- Job: closes the joint between two front plates of an electrical box against dust and fingers.
- One plate carries the main switch and stays on. The other is taken off for service, straight outward, and must not catch.
- Joint: upright, 0.5 wide; both plates are 1.5 thick steel.
- Box mouth behind the plates: 401.9 high between its upper and lower lips. The closing piece must sit inside it.
- The main switch's body begins 36 from the joint, behind the fixed plate.
- No load but the push of a hand.
- Dry room with paper dust; painted with the fixed plate.
- 150 a year.

A straight strip behind the joint does this without a seal. It is welded to the fixed plate, and the removable plate simply lies over its free half, so nothing catches on the way out.

The strip is 22 mm wide and sits centrally on the joint. Each plate laps it by about 11 mm: enough to weld on one side, and a long enough path to keep dust and fingers out on the other. The switch's body is still 25 mm away.

Its height is 400.9 mm, which leaves 0.5 mm to each lip of the mouth. I use 1.5 mm DC01, the same thickness as the plate it is welded to, so both heat alike. It is laser-cut as a plain rectangle, with no folds or holes.

The part in build123d (millimetres):

```python
"""Cover lap."""

from build123d import *

TUBE = 30
WAIST_TOP = 730
RAIL_TOP = 1215
THIN = 1.5
BOX_W = 510
BOX_LIPS = (31, 19)
END_LIP = 13
LAP_W = 22
BOX_H = RAIL_TOP - TUBE - WAIST_TOP - 1.6
BOX_MOUTH = (BOX_W - 2 * END_LIP, BOX_H - THIN - sum(BOX_LIPS))
LOW = (Align.CENTER, Align.CENTER, Align.MIN)
length = LAP_W
width = BOX_MOUTH[1] - 1
thick = THIN
holes = ()
d = 0
corner = 0

with BuildPart() as piece:
    Box(length, width, thick, align=LOW)
    if corner:
        fillet(piece.edges().filter_by(Axis.Z), corner)
    if holes:
        with Locations(*holes):
            Hole(d / 2)

result = piece.part
```
